Each server carries a pull-out plastic tag with its serial number. The tag lies on the flat steel top of the drive cage and slides forward to be read. Design what guides and keeps it.

Datum: the tag's centreline, the cage's top face, and the tray's front plane.

- Tag: 33.4 mm wide, 2 mm thick, 93 mm long, its front end 7 mm ahead of the front plane when home.
- A slot in the tag, 8 mm wide, is centred 6 mm left of the centreline and runs from 55.3 to 81.7 mm behind the front plane when home.
- Travel is 20 mm. The tag must neither come out nor slip further in.
- A panel's lip covers the cage to 12 mm behind the front plane, except for a gap 36 mm wide, centred on the tag, where the tag passes. Screw heads stand 50 mm to each side.
- Load: a finger's pull, about 20 N.
- 2,000 a year.

The tag needs a low tunnel with a stop for each way. One piece of 0.8 mm galvanised steel does both, folded to a hat section and riveted to the cage through its two feet.

The tunnel is 34 mm wide, 0.3 mm more than the tag on each side, and 4 mm high. It starts 12.5 mm behind the front plane, just clear of the panel's lip, and is 72.5 mm long, which keeps the tag straight when it is pulled.

The stop on the way out is a tongue cut from the roof, 6 mm wide and 13.5 mm long, bent down by 15°. Its tip reaches about 1.5 mm into the tag's slot, and the slot's rear end meets it. The stop on the way in is a tab at the roof's rear edge, 10 mm wide and bent square down to 0.5 mm above the cage. Its front face is 86 mm behind the front plane, where it meets the tag's rear end.

The tongue's slope alone would be too weak a stop on the way in. It acts as a wedge: with friction of 0.2 above and below the tag, a push of 20 N would load the tongue with about 31 N, 7.7 mm from its root. That makes 240 N·mm on a section modulus of 0.64 mm³, or about 375 MPa, where this sheet yields near 250, so the tongue would bend up and the tag could slip further in. The tab takes the same push at most 3.9 mm below the middle of the roof's sheet, which makes 78 N·mm on 1.07 mm³, or about 73 MPa. The tongue's root is 48.5 mm behind the front plane, so that the slope is still 0.6 mm clear of the slot's front end when the tag meets the tab. The tag is laid in place before the holder is riveted down. The roof also has an 11 x 5.5 mm window near the front.

CAD program (FreeCAD, mm):

```python
"""Tag holder.

x runs to the right from the tray's middle, y to the rear from its front plane, z up from its underside.
The tag's centreline is at x = TAG_X, and the cage's top face at z = CAGE_TOP.
"""

import math
import FreeCAD as App
import Part
from FreeCAD import Vector

RIVET_HOLE = 3.3
CAGE_TOP = 127.8
TAG_X = 4.7
HOLDER_T = 0.8  # every inside bend radius is one thickness
HOLDER_Z = CAGE_TOP + 4

TONGUE = (6, 13.5, 15)  # width, length, angle
TAB = (10, 86, 0.5)  # width, y of its front face, gap above the cage
HOLDER_RIVETS = [(TAG_X + x, y) for x in (-22.3, 22.3) for y in (22, 77)]


def fillet_at(shape, point, radius):
    """Fillet the edge whose middle is nearest to the point."""
    edge = min(shape.Edges, key=lambda e: e.CenterOfMass.distanceToPoint(point))
    return shape.makeFillet(radius, [edge])


foot, wall, roof = 26.5, 17, HOLDER_Z
front, rear = 12.5, 85
outer = wall + HOLDER_T

# Folded hat section
hat = [
    (-foot, CAGE_TOP),
    (-wall, CAGE_TOP),
    (-wall, roof),
    (wall, roof),
    (wall, CAGE_TOP),
    (foot, CAGE_TOP),
    (foot, CAGE_TOP + HOLDER_T),
    (outer, CAGE_TOP + HOLDER_T),
    (outer, roof + HOLDER_T),
    (-outer, roof + HOLDER_T),
    (-outer, CAGE_TOP + HOLDER_T),
    (-foot, CAGE_TOP + HOLDER_T),
]
points = [Vector(TAG_X + x, front, z) for x, z in hat]
holder = Part.Face(Part.makePolygon(points + points[:1])).extrude(
    Vector(0, rear - front, 0)
)

# Bends: inside and outside corners share a centre
bends = [
    (outer, CAGE_TOP + HOLDER_T, HOLDER_T),
    (wall, CAGE_TOP, 2 * HOLDER_T),
    (wall, roof, HOLDER_T),
    (outer, roof + HOLDER_T, 2 * HOLDER_T),
]
for side in (-1, 1):
    for x, z, radius in bends:
        corner = Vector(TAG_X + side * x, (front + rear) / 2, z)
        holder = fillet_at(holder, corner, radius)

# Rivet holes in the feet
for x, y in HOLDER_RIVETS:
    holder = holder.cut(
        Part.makeCylinder(RIVET_HOLE / 2, HOLDER_T + 2, Vector(x, y, CAGE_TOP - 1))
    )

# Window in the roof
holder = holder.cut(Part.makeBox(11, 5.5, 2, Vector(TAG_X + 1, 17, roof - 1)))

# Tab bent square down from the roof's rear edge, behind the tag
width, face, gap = TAB
profile = [
    (rear, roof),
    (face, roof),
    (face, CAGE_TOP + gap),
    (face + HOLDER_T, CAGE_TOP + gap),
    (face + HOLDER_T, roof + HOLDER_T),
    (rear, roof + HOLDER_T),
]
points = [Vector(TAG_X - width / 2, y, z) for y, z in profile]
tab = Part.Face(Part.makePolygon(points + points[:1])).extrude(Vector(width, 0, 0))
for y, z, radius in [
    (face, roof, HOLDER_T),
    (face + HOLDER_T, roof + HOLDER_T, 2 * HOLDER_T),
]:
    tab = fillet_at(tab, Vector(TAG_X, y, z), radius)
holder = holder.fuse(tab).removeSplitter()

# Tongue lanced out of the roof and bent down
width, length, rise = TONGUE
root = Vector(TAG_X - 6, 48.5, roof + HOLDER_T / 2)
r = HOLDER_T / 2
angle = math.radians(rise)
s, c = math.sin(angle), math.cos(angle)

slot = Part.makeBox(width, length, HOLDER_T, root - Vector(width / 2, 0, r))

profile = [
    (0, r),
    (r * math.sin(angle / 2), r * math.cos(angle / 2)),
    (r * s, r * c),
    (length * c + r * s, -length * s + r * c),
    (length * c - r * s, -length * s - r * c),
    (-r * s, -r * c),
]
points = [root + Vector(-width / 2, y, z) for y, z in profile]
bend = Part.Arc(*points[:3]).toShape()
sides = Part.makePolygon(points[2:] + points[:1])
tongue = Part.Face(Part.Wire([bend] + sides.Edges)).extrude(Vector(width, 0, 0))

result = holder.cut(slot).fuse(tongue).removeSplitter()
Part.show(result)
```
